This piece closes the lower rear of a round robot's shell. Heights are from the floor, radii from the robot's axis, x from its middle plane.

The shell is 225 mm in radius. Skirts at both sides, 75 to 119 mm high, meet this one 55° from dead astern. Above 119 mm a 3 mm thick panel follows, recessed behind its lower edge for a lap 3 mm high. That panel has a raised pad, 106 mm wide and 3 mm proud, which must run on down to 100 mm. The stub of its gate, 9 x 1.2 mm, stands under the inner half of its lower edge, dead astern. Snap-on strips, 21 mm wide, cover the panel's two seams and the four M3 screws that hold it there.

The base plate's underside is 100 mm up, with M4 threads at radius 208 mm, x = ±45 and ±140. Two ultrasonic sensors, with 19.3 mm rubber sleeves and 22 mm bezels, look out at x = ±15.5, height 88.5 mm. A charging contact, 83 x 10 mm, lies on the pad at 115.5 mm, with M3 studs at x = ±25.

Expect kicks and mop water. 800 a year; it must come off without dismantling the robot.

A curved wall with lugs, a raised pad and sensor seats is a moulding's job; at 800 a year the tool pays, and ABS stands kicks. The wall is 3 mm thick, and the pad is cored out from behind so that it does not sink.

Four lugs reach under the base plate, 16 mm wide and 3 mm thick. Their slots are open inward, so skirt and panel slide on together from behind over loosened screws and come off the same way, once the two seam strips and the panel's four screws are out.

A tongue 3 mm high rises from the inner half of the wall into the panel's recess and keeps the two faces in line. It stops short of the seams and the pad.

Each sensor has a 19 mm hole that grips its rubber sleeve, and a flat 22.4 mm spot face, since its bezel is flat and the wall is round. The contact's studs pass through 3.4 mm holes with flat seats behind for their nuts.

The part in CadQuery (millimetres):

```python
"""Rear skirt. The origin lies on the floor, on the robot's axis; z is up and -y is astern."""

import math
import cadquery as cq

CLEAR = {2.5: 2.9, 3: 3.4, 4: 4.5, 5: 5.5, 6: 6.6}  # ISO 273 clearance holes
R = 225
DECK_Z = 320
DRUM_Z = 266
WALL, EDGE_DRAFT = 3, 0.08
SEAM, SEAM_GAP = 55, 0.4  # degrees from the front and the rear
SKIRT_Z, BELT_Z = 75, 119
LAP = 3
GATE_POCKET = (16, 1.6, 1)
STRIP_W = 21
PAD_Z, PAD_W, PAD_H, PAD_R, PAD_RISE, PAD_EDGE = 128, 106, 56, 17, 3, 7
PAD_CORE = (PAD_W - 8, PAD_H - 6, PAD_R - 2)
CONTACT_ZS = (115.5, 137.5)
STUD_X = 25
STUD_SEAT_R = 222.8
SONAR_X = 15.5
SONAR_Z = 88.5
SONAR_BEZEL = 22
SONAR_D = 19
SONAR_SEAT_R = 223.5
LUG_W = 16
LUG_T = 3
LUG_DRAFT = 0.6
LUG_SCREW_R = 208
END_LUGS = (-140, -45, 45, 140)
CASTER_H = 100
BASE_Z = CASTER_H


def behind(r, x):
    """y of the circle r at x, on the side of -y."""
    return -math.sqrt(r * r - x * x)


def facing(r, x=0, z=0):
    """A workplane that faces dead astern, r from the axis."""
    return cq.Workplane("XZ", origin=(x, -r, z))


def drum(r):
    return cq.Workplane("XY", origin=(0, 0, SKIRT_Z)).circle(r).extrude(DRUM_Z - SKIRT_Z)


def sector(half):
    """All that lies between the two seams of a shell piece."""
    apex, a = SEAM_GAP / 2 / math.sin(math.radians(half)), math.radians(half)
    return (
        cq.Workplane("XY")
        .polyline([
            (0, -apex),
            (-2 * R * math.sin(a), -apex - 2 * R * math.cos(a)),
            (2 * R * math.sin(a), -apex - 2 * R * math.cos(a)),
        ])
        .close()
        .extrude(DECK_Z)
    )


def under_belt(rise=0):
    """All that lies under the line on which panel and skirt meet."""
    return cq.Workplane("XY", origin=(0, -R - 20, 0)).box(
        2 * R, R + 20, BELT_Z + rise, centered=(True, False, False)
    )


def pad_body():
    """The raised pad of the charging strips."""
    block = facing(R - 20, z=PAD_Z).rect(PAD_W, PAD_H).extrude(30).edges("|Y").fillet(PAD_R)
    pad = drum(R + PAD_RISE).intersect(block)
    crown = pad.faces("<Y")
    rim = crown.edges()
    # the chamfer's long leg lies on the crown; lengths count from the edge's first face
    legs = (PAD_EDGE, PAD_RISE + 0.3)
    first = rim.val().ancestors(pad.val(), "Face").Faces()[0]
    if not first.isSame(crown.val()):
        legs = legs[::-1]
    return rim.chamfer(*legs).cut(drum(R - 1))


def wall(half):
    """The shell's wall between two seams, from the skirt's hem to the rim."""
    shell = (
        cq.Workplane("XZ")
        .polyline([
            (R, SKIRT_Z),
            (R, DRUM_Z),
            (R - WALL, DRUM_Z - EDGE_DRAFT),
            (R - WALL, SKIRT_Z + EDGE_DRAFT),
        ])
        .close()
        .revolve(360, (0, 0), (0, 1))
        .intersect(sector(half))
        .union(pad_body())
    )

    # cored out from behind
    width, height, radius = PAD_CORE
    outline = cq.Sketch().rect(width, height).vertices().fillet(radius)
    core = (
        facing(R - 15, z=PAD_Z)
        .placeSketch(outline)
        .extrude(20, taper=10)
        .intersect(drum(R + PAD_RISE - WALL))
    )

    # flat seats for the studs' nuts
    seats = (
        facing(STUD_SEAT_R, z=PAD_Z - 1.5)
        .pushPoints([(STUD_X, 0), (-STUD_X, 0)])
        .rect(8, 31)
        .extrude(2.2)
        .edges("|Y")
        .fillet(2)
    )
    holes = (
        facing(R - 10)
        .pushPoints([(s * STUD_X, z) for s in (1, -1) for z in CONTACT_ZS])
        .circle(CLEAR[3] / 2)
        .extrude(20)
    )
    return shell.cut(core).union(seats).cut(holes)


def tongue(whole, half):
    """The tongue behind the panel, clear of the seams and the pad."""
    piece = whole.intersect(under_belt(LAP)).intersect(drum(R - WALL / 2 - 0.1))
    strip = facing(R, z=BELT_Z).box(STRIP_W + 2, 8 * LAP, 20)
    for s in (1, -1):
        piece = piece.cut(strip.rotate((0, 0, 0), (0, 0, 1), s * half))
    return piece.cut(facing(R, z=BELT_Z).box(PAD_W, 8 * LAP, 30))


def gate_pocket():  # room in the skirt for the stub of the panel's gate
    width, depth, height = GATE_POCKET
    return facing(R - WALL + PAD_RISE + depth - WALL, z=BELT_Z - height).box(
        width, 2 * LAP, WALL, centered=(True, False, False)
    )


def lug(x):
    """A slotted lug under the base plate."""
    y = behind(LUG_SCREW_R, x)
    thinner = 2 * 18 * math.tan(math.radians(LUG_DRAFT))
    growth = 2 * 40 * math.tan(math.radians(LUG_DRAFT))
    slot = (
        cq.Workplane("XY", origin=(x, y + 10, BASE_Z))
        .slot2D(20 + CLEAR[4], CLEAR[4], 90)
        .extrude(-LUG_T)
    )
    return (
        facing(-y - 6, x, BASE_Z - LUG_T / 2)
        .rect(LUG_W, LUG_T - thinner)
        .workplane(offset=40)
        .rect(LUG_W + growth, LUG_T - thinner + growth)
        .loft(ruled=True)
        .cut(slot)
        .intersect(drum(R - WALL + 0.5))
    )


def skirt(half, lugs):
    """A grey skirt: wall, tongue behind the panel, and slotted lugs under the base plate."""
    whole = wall(half)
    shell = whole.intersect(under_belt()).union(tongue(whole, half)).cut(gate_pocket())
    for x in lugs:
        shell = shell.union(lug(x))
    return shell


sonars = [(SONAR_X, 0), (-SONAR_X, 0)]
sonar_seats = (
    facing(SONAR_SEAT_R, z=SONAR_Z).pushPoints(sonars).circle(SONAR_BEZEL / 2 + 0.2).extrude(4)
)
sonar_holes = (
    facing(R - 2 * WALL, z=SONAR_Z).pushPoints(sonars).circle(SONAR_D / 2).extrude(4 * WALL)
)

result = skirt(SEAM, END_LUGS).cut(sonar_seats).cut(sonar_holes)
```
